This is the underside of the drone's middle wing panel, 900 mm long, constant in section. Datum: middle of the leading edge, x right, y forward.

The chord is 280 mm. The face bulges 9.8 mm below the chord line at 30 % and runs straight from 70 % to the trailing edge, which is 1.5 mm thick with the upper skin. Foam and a metal strip are bonded inside; at 4 g the strip stretches this skin by 0.20 %.

A hook that holds down the wing's rear, 64 × 24 mm, is bonded underneath at (0, −233), below a 3 mm plywood rib inside. At 25 m/s the air's pitching moment, about 5.3 N m over the 190 mm from the bolts to where the hook's pegs are held, pulls on them with 28 N, 28 mm behind the hook's middle.

Through it pass:
- M5 wing bolts at (±72, −73), leaning 4°
- joint screws with 7.6 mm heads at (±390, −86)
- two hoses from an airspeed probe at (−215, −48), with 2.2 mm screws 12 mm ahead and behind
- the same hoses to a sensor at (30, −48)
- aileron leads at (±8, −233)

Six a year, and every gram counts.

The strip carries the bending; the skin has to keep the air's shape, follow the stretch, take the wing's twist together with the upper skin, and pass the hook's pull to the rib. At 0.20 % ABS sees about 4 MPa, which is harmless. The hook's 28 N on the 24 × 3 mm under the rib makes 0.4 MPa, and its leverage of 0.8 N m adds 2.8 MPa at the rear edge: 3.2 MPa, harmless too. The twist, even with all 5.3 N m on one section, makes 0.6 MPa of shear in the two skins, which enclose about 6,500 mm². So I form the skin from ABS at 0.7 mm. At six a year one simple mould is enough, and the shape is less than 10 mm deep with no undercut.

The thickness also suits the trailing edge. Two 0.7 mm skins and a 0.1 mm bond line make up the 1.5 mm, so neither skin has to be thinned there.

After forming, the ends are trimmed to 900 mm and the holes cut. Bolt holes are 5.5 mm and follow the bolts' lean. The joint screws get 8.5 mm, which lets their heads through to seat on the structure inside rather than on thin sheet. The hoses pass through 8 mm holes and the leads through 10 mm ones.

CAD program (CadQuery, mm):

```python
"""Centre lower skin."""

import math
import cadquery as cq

FOIL = [(0.0125, 0.020, -0.013), (0.03, 0.033, -0.019), (0.08, 0.057, -0.027), (0.17, 0.080, -0.033), (0.3, 0.094, -0.035),
        (0.45, 0.091, -0.031), (0.6, 0.073, -0.021), (0.7, 0.056, -0.016)]
CHORD, PANEL = 280, 900
SKIN, EDGE = 0.7, 0.75  # half the trailing edge
WING_Z, INCIDENCE = 166, 4
BOLT_X = 72
BOLT_Y = -72
HOOK_Y = -232
HOOK_PLUGS = 8
MEMBER_Y = -86
LOCK_AT = 60
LOCK_HOLE = 8.5
PITOT_X, PITOT_Y, PITOT_HOLE, PITOT_SCREWS, AIRSPEED_X = -215, -48, 8, 12, 30  # under the left wing, outside the propeller's wash
WING = cq.Location((0, 0, WING_Z), (1, 0, 0), INCIDENCE)


def foil_edges(chord, inset=0.0):
    """The lower face of a wing section: a curve from the leading edge, then a line to the trailing edge."""
    line = [cq.Vector(0, 0, 0), *(cq.Vector(0, -a * chord, l * chord) for a, _, l in FOIL), cq.Vector(0, -chord, -EDGE)]
    knots = [0.0, *(math.sqrt(a) + a for a, _, _ in FOIL)]
    aft = (line[-1] - line[-2]).normalized()
    ends = [cq.Vector(0, 0, -0.17 * chord), aft * (0.63 * chord)]
    curve = cq.Edge.makeSpline(line[:-1], tangents=ends, parameters=knots, scale=False)
    ways = [curve.tangentAt(k, mode="parameter") for k in knots] + [aft]
    points = [p + cq.Vector(0, w.z, -w.y) * inset for p, w in zip(line, ways)]
    points[-1] = points[-1] - aft * ((points[-1].y + chord) / aft.y)
    ends[0] = ends[0] * (1 - inset / (0.03 * chord))
    return (cq.Edge.makeSpline(points[:-1], tangents=ends, parameters=knots, scale=False),
            cq.Edge.makeLine(points[-2], points[-1]))


outer, inner = foil_edges(CHORD), foil_edges(CHORD, SKIN)


def foil_z(y):
    """Height of the underside's curve at this y."""
    a, b = 0.0, 1.0
    for _ in range(24):
        middle = (a + b) / 2
        a, b = (middle, b) if outer[0].positionAt(middle).y > y else (a, middle)
    return outer[0].positionAt(a).z


section = cq.Wire.assembleEdges([
    *outer,
    cq.Edge.makeLine(outer[1].endPoint(), inner[1].endPoint()),
    *reversed(inner),
    cq.Edge.makeLine(inner[0].startPoint(), outer[0].startPoint()),
])
skin = cq.Workplane("YZ").add(section).toPending().extrude(PANEL).translate((-PANEL / 2, 0, 0))

# upright holes, as the wing has them: bolts and hook plugs
upright = cq.Plane(WING.inverse * cq.Location((0, 0, 147)))
bolts = cq.Workplane(upright).pushPoints([(BOLT_X, BOLT_Y), (-BOLT_X, BOLT_Y)]).circle(5.5 / 2).extrude(8, both=True)
hooks = cq.Workplane(upright).pushPoints([(HOOK_PLUGS, HOOK_Y), (-HOOK_PLUGS, HOOK_Y)]).circle(10 / 2).extrude(8, both=True)

# square to the centre panel's underside: pitot, its screws, and airspeed
slope = (foil_z(PITOT_Y + 1) - foil_z(PITOT_Y - 1)) / 2
under = cq.Plane(origin=(0, PITOT_Y, foil_z(PITOT_Y)), xDir=(1, 0, 0), normal=(0, -slope, 1))
pitot = cq.Workplane(under).pushPoints([(PITOT_X, 0), (AIRSPEED_X, 0)]).circle(PITOT_HOLE / 2).extrude(8, both=True)
screws = (
    cq.Workplane(under)
    .pushPoints([(PITOT_X, PITOT_SCREWS), (PITOT_X, -PITOT_SCREWS)])
    .circle(2.5 / 2)
    .extrude(8, both=True)
)

lock_x = PANEL / 2 - LOCK_AT
locks = cq.Workplane("XY").pushPoints([(lock_x, MEMBER_Y), (-lock_x, MEMBER_Y)]).circle(LOCK_HOLE / 2).extrude(-20)

result = skin.cut(bolts).cut(hooks).cut(pitot).cut(screws).cut(locks)
```
